Two of these span the inside of a robot's hull and hold up its sheet lid; 200 a year. The lid rests directly on them.

Datum: the member's front top edge, at the hull's centreline, with y rearward and z up, square to the lid. The side walls' inner faces are at x = ±150. Each wall has two M3 threads at y = 11 and 20, z = -13. Cables pass underneath, so stay above z = -24.

The worst case is a 30 kg load that stands wholly on one member: 294 N at mid-span. At the rear position, two circuit board screws lie straight below x = ±60.5, y = 12, and a screwdriver must reach them with the member in place. It is dry inside the hull.

A load of 294 N in the middle of 300 mm gives 22 N m. A flat strip would sag, so I fold 2 mm 5052 into a 20 x 20 mm angle: one leg lies under the lid and the other stands down for stiffness. Its section modulus is about 200 mm³, so the stress is about 110 MPa and the sag 0.8 mm. If the lid doesn't keep the angle from bending sideways too, they rise to about 140 MPa and 1.3 mm, still under the yield of about 190.

The ends fold into tabs 14 mm high that reach 26 mm along the wall, enough for both M3 screws in a row. Their holes are 3.4 mm. Brackets would add pieces and screws.

Two 7 mm holes in the top leg let a driver through to the board screws. The front member doesn't need them, but both are cut the same, so there is one part to stock. It stays uncoated inside the hull.

The model, in FreeCAD:

```python
"""Cross member. An angle that the lid lies on, with a tab at each end"""

import math

import FreeCAD as App
import Part
from FreeCAD import Vector

HULL_W = 320
SHEET = 2
BEND_R = 2
WALL_T = 10
WALL_X = HULL_W / 2 - WALL_T
MEMBER_SIZE = 20
TAB_SIZE = (26, 14)
TAB_HOLES = (11, 20)
ACCESS = (7, 12)  # a way for the driver to the board's screws below: its diameter, and where it stands on the flange
BOARD_MARGIN = 4.5
DRIVER_SIZE = (130, 64)
CLEAR = {3: 3.4, 4: 4.5, 5: 5.5, 6: 6.6}
X = Vector(1, 0, 0)
Z = Vector(0, 0, 1)
SIDES = (-1, 1)


def pair(width, x=0, y=0):
    return [Vector(x + i * width / 2, y, 0) for i in SIDES]


def inset(path, depth):
    """The path moved to its right by the depth."""
    ways = [(b - a).normalize() for a, b in zip(path, path[1:])]
    normals = [Vector(way.y, -way.x, 0) for way in ways]
    points = [path[0] + normals[0] * depth]
    for corner, n0, n1 in zip(path[1:], normals, normals[1:]):
        points.append(corner + (n0 + n1) * (depth / (1 + n0.dot(n1))))
    return [*points, path[-1] + normals[-1] * depth]


def outline(points, radii):
    """A closed face through the points, each corner rounded by its radius."""
    corners = []
    for i, (point, radius) in enumerate(zip(points, radii)):
        if not radius:
            corners.append((point,))
            continue
        back = (points[i - 1] - point).normalize()
        ahead = (points[(i + 1) % len(points)] - point).normalize()
        half = back.getAngle(ahead) / 2
        length = radius / math.tan(half)
        middle = point + (back + ahead).normalize() * (radius / math.sin(half) - radius)
        corners.append((point + back * length, middle, point + ahead * length))
    edges = []
    for i, corner in enumerate(corners):
        edges.append(Part.LineSegment(corners[i - 1][-1], corner[0]).toShape())
        if len(corner) == 3:
            edges.append(Part.Arc(*corner).toShape())
    return Part.Face(Part.Wire(edges))


def bent_section(path, thickness, radii):
    """A sheet's section: the path is its outer face, the radii are those inside its bends."""
    path = [Vector(x, y, 0) for x, y in path]
    inner = inset(path, thickness)
    return outline([*path, *inner[::-1]], [0, *(r + thickness for r in radii), 0, 0, *radii[::-1], 0])


def bore(point, normal, diameter, depth):
    """A flat-bottomed hole's tool, from the point down against the normal."""
    return Part.makeCylinder(diameter / 2, depth, point, normal * -1)


ACCESS_HOLES = pair(DRIVER_SIZE[0] - 2 * BOARD_MARGIN, 0, ACCESS[1])

reach, high = TAB_SIZE
half_length = WALL_X - SHEET - BEND_R

section = bent_section([(0, -MEMBER_SIZE), (0, 0), (MEMBER_SIZE, 0)], SHEET, [BEND_R])
# Stand the section up: its x runs along y, its y along z
section.Placement = App.Placement(X * -half_length, App.Rotation(Vector(1, 1, 1), 120))
angle = section.extrude(X * (2 * half_length))

section = bent_section([(WALL_X, reach), (WALL_X, 0), (-WALL_X, 0), (-WALL_X, reach)], SHEET, [BEND_R] * 2)
section.translate(Z * -MEMBER_SIZE)
tabs = section.extrude(Z * high)

member = angle.fuse(tabs).removeSplitter()

holes = [bore(Vector(side * WALL_X, y, high / 2 - MEMBER_SIZE), X * side, CLEAR[3], SHEET) for side in SIDES for y in TAB_HOLES]
holes += [bore(point, Z, ACCESS[0], SHEET) for point in ACCESS_HOLES]

result = member.cut(holes)
Part.show(result)
```
